The battery of a small quadcopter, up to 150 g and loading it with 9 N, is strapped onto this deck, and its lead passes down through it to the boards. With x right and y forward from the frame's centre, M2 screws hold the deck to 3.6 mm pillars at (±11.5, 56.5), (±11.5, 24.5) and (±11.5, -59.5), while posts at (±15, -20) support it and enter it with 2 mm spigots 1.4 mm long, which must not stand proud. Camera plates 1.5 mm thick, inner faces at x = ±10, enter from below with tabs 4.8 mm wide and 1.5 mm long at y = 31.5 and 49.5, the camera between them looks forward and up, and propellers of 38.1 mm radius turn about (±59.1, ±46.2); 5,000 light decks are needed a year.

Spigots and tabs ask for at least 1.5 mm, so I check whether that carries the battery. The longest span is 44.5 mm, from the pillars at y = 24.5 to the posts. With 9 N at its middle the moment is 100 N mm; on that span's narrowest net width, 18 mm, that is 15 MPa. Pulled upward, the deck lifts off the posts and spans 84 mm, which gives 189 N mm and at most 28 MPa. Phenolic laminate takes roughly 100 MPa, is light and routes cleanly, so 1.5 mm it is.

The plate is 28.6 mm wide at nose and tail, 6.7 mm from the propellers, and about 40 mm at the hips, where the posts stand. The nose is notched so that the camera can see upward.

Windows save weight and give the strap edges to pass round. The shield-shaped one behind the centre takes the battery lead. The tab slots, 1.7 × 5 mm, have relieved corners for the square tabs.

CAD program (build123d, mm):

```python
"""Top plate."""

from build123d import *

TOP_T = 1.5
SIDE_T = 1.5
M2_CLEARANCE = 2.2
STANDOFF_X = 11.5
NOSE_STANDOFF = (STANDOFF_X, 56.5)
BAY_STANDOFF = (STANDOFF_X, 24.5)
HIP_POST = (15, -20)  # between a 32 mm board on the stack and a 30 mm transmitter
TAIL_STANDOFF = (STANDOFF_X, -59.5)
BODY_HALF_W = 14.3
TAIL = [(BODY_HALF_W, -62.7, 3), (7.8, -63.6, 1.5), (0, -54.4, 4.5)]
TOP_NOSE = [(0, 46.8, 7), (6.9, 49.6, 7), (8.3, 60, 3), (BODY_HALF_W, 60, 3), (BODY_HALF_W, 28, 40), (15.8, 19.5, 10)]
TOP_FLANK = [(17.9, 14.3, 6), (15.4, 2, 30), (16.4, -8, 20), (20.3, -16.4, 4), (BODY_HALF_W, -29.6, 20)]
NOSE_WINDOW = [(0, 41.7, 15), (8, 43.2, 2.5), (3.7, 33.2, 20), (0, 27.7, 1.8)]
SHOULDER_WINDOW = [(3.4, 20.6, 1), (10.1, 15.2, 2), (5.7, 5.9, 1), (3.4, 5.9, 1)]
WAIST_WINDOW = [(10.1, 6.2, 1.2), (10.5, -8.5, 20), (13.9, -16.8, 2), (10.6, -22.5, 1), (3.6, -12.6, 6), (3.6, -1, 5)]
SHIELD_WINDOW = [(0, -17.2, 4), (4.9, -20.8, 3), (3.6, -28.6, 20), (0, -37.8, 1.6)]
TAIL_WINDOW = [(9.5, -32.3, 1.1), (9.9, -52.4, 1.8), (6.6, -52.6, 1.8), (3.3, -47.6, 5), (4.2, -39.5, 6)]
CAMERA_BAY_W = 20
SIDE_Y = (NOSE_STANDOFF[1] + BAY_STANDOFF[1]) / 2
TAB_PITCH, TAB_SLOT_L, TAB_PLAY = 18, 5, 0.2
TAB_SLOT_W = SIDE_T + TAB_PLAY
TAB_SLOT_X = (CAMERA_BAY_W + TAB_SLOT_W) / 2  # the camera's screws draw the plates against the slots' inner walls
TAB_SLOTS = [(x, SIDE_Y + y / 2) for x in (TAB_SLOT_X, -TAB_SLOT_X) for y in (TAB_PITCH, -TAB_PITCH)]
RELIEF_R = 0.5


def across(points):
    """The same points on the other side of the centre line."""
    return [(-x, *rest) for x, *rest in points]


def pairs(*points):
    return [*points, *across(points)]


def symmetric(half):
    return half + across([corner for corner in reversed(half) if corner[0]])


def rounded(corners):
    """The face inside an outline, each corner rounded to its radius."""
    with BuildSketch() as shape:
        with BuildLine():
            FilletPolyline([corner[:2] for corner in corners], radius=[corner[2] for corner in corners], close=True)
        make_face()
    face = shape.face()
    return face if face.normal_at().Z > 0 else -face


def tab_slots():
    """Four slots for the side plates' tabs, relieved so that square corners go in."""
    with BuildSketch() as slots:
        with Locations(*TAB_SLOTS):
            Rectangle(TAB_SLOT_W, TAB_SLOT_L)
            with GridLocations(TAB_SLOT_W, TAB_SLOT_L - 2 * RELIEF_R, 2, 2):
                Circle(RELIEF_R)
    return slots.sketch


def strap_windows():
    """The seven windows behind the nose window."""
    sides = [SHOULDER_WINDOW, WAIST_WINDOW, TAIL_WINDOW]
    return [rounded(corners) for corners in (symmetric(SHIELD_WINDOW), *sides, *map(across, sides))]


with BuildPart() as plate:
    with BuildSketch():
        add(rounded(symmetric(TOP_NOSE + TOP_FLANK + TAIL)))
        add([rounded(symmetric(NOSE_WINDOW)), *strap_windows()], mode=Mode.SUBTRACT)
        add(tab_slots(), mode=Mode.SUBTRACT)
    extrude(amount=TOP_T)
    with Locations(*pairs(NOSE_STANDOFF, BAY_STANDOFF, HIP_POST, TAIL_STANDOFF)):
        Hole(M2_CLEARANCE / 2)

result = plate.part
```
